- Carries one side of a serving robot's tray on a column. 4,000 a year.
- Datum: the tray's side face at its underside, on the column's centre. x along the tray, y up, z toward the column.
- The tray stands on a 2 mm steel carrier, whose upturned edge ends at z 0 and has M5 clearance holes at x ±28, y 14. One person lowers it in from above, and it must rest safely before any screw is in.
- Column: plastic lining at z 18, with 10.8 mm holes at x 0 and ±28, y 14. Behind them is an aluminium bar at z 20.5 with M5 threads.
- A screw head, 7.6 across and 2.2 high, stands on the lining at y 36, and at x 1.5 or −1.5, depending on the robot's side.
- Load: 110 N when everything lies on this side; 8 N m along the tray when the load is at one end.
- Food spills and wiping.

At 4,000 a year, a die casting in A380 gives ledges, bosses and hollows in one shot. Powder coating stands the wiping.

Three bosses reach through the lining to the bar at z 20.5. The body stops at z 17.7, so the plastic is never squeezed. The middle screw holds the bracket alone; the outer two also clamp the carrier. With the load at one end, the moment puts 8 N m / 56 mm = 143 N on each, and the weight up to 110 N / 2 = 55 N more: 198 N on the worse one.

Two ledges, 24 mm wide, reach 9 mm under the carrier, so it rests before it is screwed. With 55 N at its tip, 9.5 mm from the body's front, a ledge 2.5 mm thick sees about 21 MPa. Above them the face slopes back toward the column and guides the carrier down. The body's front and the outer bosses stand back at z 0.5. At z 0, just where the carrier's edge ends, they would leave the carrier no play between two brackets, and with about 0.1 mm of coating on each of the four faces it would be 0.4 mm too wide and jam. At z 0.5 it has 1 - 0.4 = 0.6 mm of play, and the outer screws then close the gap.

The body is 200 mm long and hollowed from both sides to walls of about 3 mm, for even cooling. The pocket behind the flare also clears the lining's screw head. Outer faces have 1.5 degrees of draft and pockets 2. A 3 mm apron hangs 11 mm below the tray line.

CAD program (build123d, mm):

```python
"""Tray bracket."""

from build123d import *

WALL = 3  # of the casting
SKIN = 2.5  # thickness of the column's lining
COLUMN_WIDTH = 134
COLUMN_INNER_Y = 218
TRAY_WIDTH = 400
TRAY_HEIGHT = 30
BRACKET_LENGTH, BRACKET_TOP, BRACKET_DROP = 200, 48, 11
BRACKET_SCREW_X = 28
BRACKET_SCREW_Z = 14
LEDGE_X, LEDGE_REACH = (48, 72), 9  # the carrier lands on these
SIDES = (1, -1)  # left, right
CLEAR = {3: 3.4, 4: 4.5, 5: 5.5, 6: 6.6, 8: 9}
ADD = Mode.ADD
CUT = Mode.SUBTRACT
BELOW = (Align.CENTER, Align.CENTER, Align.MIN)


def outline(points, plane=Plane.XY):
    """A polygon; a third number rounds that corner."""
    area = sum(a[0] * b[1] - a[1] * b[0] for a, b in zip(points, points[1:] + points[:1]))
    with BuildSketch() as sketch:
        Polygon(*[p[:2] for p in (points if area > 0 else points[::-1])], align=None)
        for x, y, radius in (p for p in points if len(p) == 3):
            fillet(sketch.vertices().sort_by_distance((x, y, 0))[0], radius)
    return plane * sketch.sketch


def mirrored(half):
    """The whole of an outline that is given for x > 0."""
    return half + [(-p[0], *p[1:]) for p in half[::-1]]


def oblong(x0, x1, y0, y1, radius=0, plane=Plane.XY):
    return outline([(*p, radius) if radius else p for p in ((x0, y0), (x1, y0), (x1, y1), (x0, y1))], plane)


def level(z):
    return Plane.XY.offset(z)


def pegs(places, z0, z1, d0, d1=None, mode=ADD, plane=Plane.XY):
    """Round bosses or holes from z0 (diameter d0) to z1 (diameter d1)."""
    (low, d_low), (high, d_high) = sorted([(z0, d0), (z1, d1 or d0)])
    with Locations(*[plane * Pos(x, y, low) for x, y in places]):
        if d_low == d_high:
            Cylinder(d0 / 2, high - low, align=BELOW, mode=mode)
        else:
            Cone(d_low / 2, d_high / 2, high - low, align=BELOW, mode=mode)


def holes(places, z0, z1, d0, d1=None, plane=Plane.XY):
    pegs(places, z0, z1, d0, d1, CUT, plane)


BRACKET_THICK = COLUMN_INNER_Y - TRAY_WIDTH / 2 - 0.3
BRACKET_FRONT = 0.5  # z of the front and the outer bosses: play for the coated carrier, whose edge ends at z 0
BRACKET_BOSSES = [(way * BRACKET_SCREW_X, BRACKET_SCREW_Z) for way in SIDES]
BRACKET_FIXING = [(0, BRACKET_SCREW_Z)]  # its own screw, which holds it until the carrier is in


def bracket_slope(more=0):
    """Section of what the flare's sloping face leaves away."""
    return outline([(TRAY_HEIGHT - 10, more - 8), (BRACKET_TOP + 1, BRACKET_THICK - 2.5 + more), (BRACKET_TOP + 1, -8)], Plane.YZ)


def bracket_pockets():
    """Coring: one pocket behind the tray's side, one in the flare, against the column.."""
    with BuildPart() as front:
        extrude(oblong(-BRACKET_LENGTH / 2 + 3.5, BRACKET_LENGTH / 2 - 3.5, 2.5, TRAY_HEIGHT - 2, 5), BRACKET_THICK - WALL, taper=2)
        holes(BRACKET_BOSSES, 0, BRACKET_THICK, 10.5, 12.3)
        fillet(front.edges().group_by(Axis.Z)[-1], 1)
    with BuildPart() as back:
        extrude(outline(mirrored([(71.5, TRAY_HEIGHT + 0.5, 1.2), (60.5, BRACKET_TOP - 4, 2)]), level(BRACKET_THICK)), -14, taper=2)
        extrude(bracket_slope(3.8), BRACKET_LENGTH, both=True, mode=CUT)
    return front.part, back.part


gusset = True

half, flare = BRACKET_LENGTH / 2, COLUMN_WIDTH / 2 - 5
with BuildPart() as bracket:
    shape = mirrored([(half, -0.5, 2), (half, TRAY_HEIGHT + 0.5, 7), (flare + 12, TRAY_HEIGHT + 0.5, 26), (flare, BRACKET_TOP, 2)])
    extrude(outline(shape, level(BRACKET_THICK)), BRACKET_FRONT - BRACKET_THICK, taper=1.5)
    extrude(bracket_slope(), half, both=True, mode=CUT)
    if gusset:
        extrude(outline(mirrored([(flare + 3, -BRACKET_DROP, 2), (flare + 14, 1)]), level(BRACKET_THICK)), -WALL, taper=3)
    for pocket in bracket_pockets():
        add(pocket, mode=CUT)
    for near, far in (LEDGE_X, (-LEDGE_X[1], -LEDGE_X[0])):
        loft([oblong(near, far, -2.8, 0.4, 0, level(BRACKET_THICK)), oblong(near + 0.7, far - 0.7, -2.3, -0.1, 0, level(-LEDGE_REACH))], ruled=True)
    pegs(BRACKET_BOSSES + BRACKET_FIXING, BRACKET_THICK, COLUMN_INNER_Y + SKIN - TRAY_WIDTH / 2, 10.3, 10)  # they bear on the column's bar
    holes(BRACKET_BOSSES, 0, BRACKET_THICK, 5.5, 6.8)
    holes(BRACKET_BOSSES, BRACKET_THICK, BRACKET_THICK + WALL, 6.8, 7)
    holes(BRACKET_FIXING, BRACKET_THICK - WALL, BRACKET_THICK + WALL, CLEAR[5], 6)

result = bracket.part
```
